Four power transistors are screwed side by side to one aluminium heat sink. Their metal backs are live, up to 400 V against the sink, so something between them must insulate and still let the heat through. Each gives off up to 9 W, and I'd like to lose no more than 5 K across the joint.

The sink's face is 80 mm long and 29 mm high. They are TO-247 packages of 16 x 21 mm, with about 13.5 x 16.5 mm of bare metal on the back. Their M3 screws pass through 19.9 mm above the face's lower edge, at 9.5 and 28.5 mm to either side of the middle. Conical washers keep up the clamping force. The sink runs at up to about 90 °C. There are three such sinks in a power supply, one with diodes in its two middle places, so we need 300,000 a year.

Mica and grease would conduct well, but that is four brittle pieces and a messy job per sink. I choose a filled, glass-reinforced silicone sheet, 0.5 mm thick, which beds itself under the screws. The heat passes through the bare metal, 213 mm² a transistor, less its screw hole. A sheet of 3.5 W/mK would lose 9 x 0.0005 / (3.5 x 0.000213) = 6.0 K, which is too much, so I ask for 5 W/mK: 9 x 0.0005 / (5 x 0.000213) = 4.2 K.

One pad covers the whole 80 x 29 mm face. The transistors stand only 3 mm apart, so separate pads would put a joint, with bare metal behind it, 1.5 mm from each transistor. In one piece the nearest outer edge is the top one, 2.9 mm away. It is also one part to place, and it lines up with the sink's edges.

Four 3.2 mm holes fit closely round the screws; there the insulation rests on the transistors' own moulded bores. The corners are rounded by 1 mm. A steel-rule die cuts it from sheet.

The model, in OpenSCAD:

```openscad
// Thermal pad.

$fn = 96;

film = 0.5;  // the pad's thickness
sink_l = 80;
sink_h = 29;
device_z = 19.9;
device_y = [28.5, 9.5, -9.5, -28.5];
corner_r = 1;
hole_r = 1.6;

module pad() {
    translate([-sink_l / 2, 0])
        offset(r = corner_r)
            offset(delta = -corner_r)
                square([sink_l, sink_h]);
}

module holes() {
    for (x = device_y)
        translate([x, device_z])
            circle(r = hole_r);
}

linear_extrude(height = film)
    difference() {
        pad();
        holes();
    }
```
